Two upright posts, one on each side, carry a humanoid robot's head above its shoulders and hold a small computer between them. Heights count from the post's foot.

1. The foot stands on a 6 mm top plate with two 3.4 mm holes, 14 mm apart fore and aft, for M3 screws from below.
2. At 112 mm a spacer and the head plate follow, held by two long M3 screws from above, also 14 mm apart.
3. The computer, 380 g, lies against the post's inner face. It has M3 threads at heights of 36 and 90 mm, midway between those screws.
4. Helmet, goggles, camera and plate weigh about 1.4 kg. A 5 g jolt pushes with 70 N, fore or aft, 160 mm above the foot; each post takes half.
5. The posts are in view.

Needed: 100 a year.

A length of flat bar does this job. I saw 25 x 6 mm 6061 to 112 mm, drill and tap it, tumble off the burrs and anodise it black.

The 6 mm comes from the M3 threads in the ends, which keep 1.5 mm of metal on each side. They are 8 mm deep. The 25 mm lies fore and aft, the way the head's load tips: 35 N x 160 mm = 5.6 N m on a section of 6 x 25² / 6 = 625 mm³ gives 9 MPa. It also leaves 5.5 mm from each thread's centre to the edge.

Two 3.4 mm cross holes at 36 and 90 mm take the computer's screws. The computer then braces the posts against each other sideways, where the bar is thin. Both ends are alike and the cross holes are plain, so one part serves left and right.

The part in FreeCAD (millimetres):

```python
"""Head post, upright along z. Its foot is at z = 456, its middle at x = -2, y = 0; x is forward."""

import math
import FreeCAD as App
import Part
from FreeCAD import Vector

Y = Vector(0, 1, 0)
Z = Vector(0, 0, 1)
PITCH = {2: 0.4, 2.5: 0.45, 3: 0.5, 4: 0.7, 5: 0.8, 6: 1, 8: 1.25}
CLEARANCE = {2: 2.4, 2.5: 2.9, 3: 3.4, 4: 4.5, 5: 5.5, 6: 6.6}
TORSO = dict(top=450, lid=6)
POST = dict(x=-2, width=25, thickness=6, step=568, screws=7)
HEAD_COMPUTER = dict(screws=(492, 546))


def drill(points, way, d, depth):
    """Tools for plain holes, in from each point; way looks out of the metal."""
    return [Part.makeCylinder(d / 2, depth, p, way * -1) for p in points]


def tap(points, way, d, depth):
    """A blind thread; its core hole goes three pitches deeper and ends in the drill's point."""
    core, floor = (d - PITCH[d]) / 2, depth + 3 * PITCH[d]
    tools = drill(points, way, d, depth)
    for p in points:
        tools.append(Part.makeCylinder(core, floor - depth, p - way * depth, way * -1))
        tools.append(Part.makeCone(core, 0, core * math.tan(math.radians(20)), p - way * floor, way * -1))
    return tools


LID_TOP = TORSO["top"] + TORSO["lid"]


def post_screws(z):
    return [Vector(POST["x"] + x, 0, z) for x in (-POST["screws"], POST["screws"])]


def head_computer_screws(y):
    return [Vector(POST["x"], y, z) for z in HEAD_COMPUTER["screws"]]


p = POST
part = Part.makeBox(p["width"], p["thickness"], p["step"] - LID_TOP,
                    Vector(p["x"] - p["width"] / 2, -p["thickness"] / 2, LID_TOP))
tools = tap(post_screws(LID_TOP), Z * -1, 3, 8)
tools += tap(post_screws(p["step"]), Z, 3, 8)
tools += drill(head_computer_screws(p["thickness"] / 2), Y, CLEARANCE[3], p["thickness"])
for tool in tools:
    part = part.cut(tool)

result = part.removeSplitter()
Part.show(result)
```
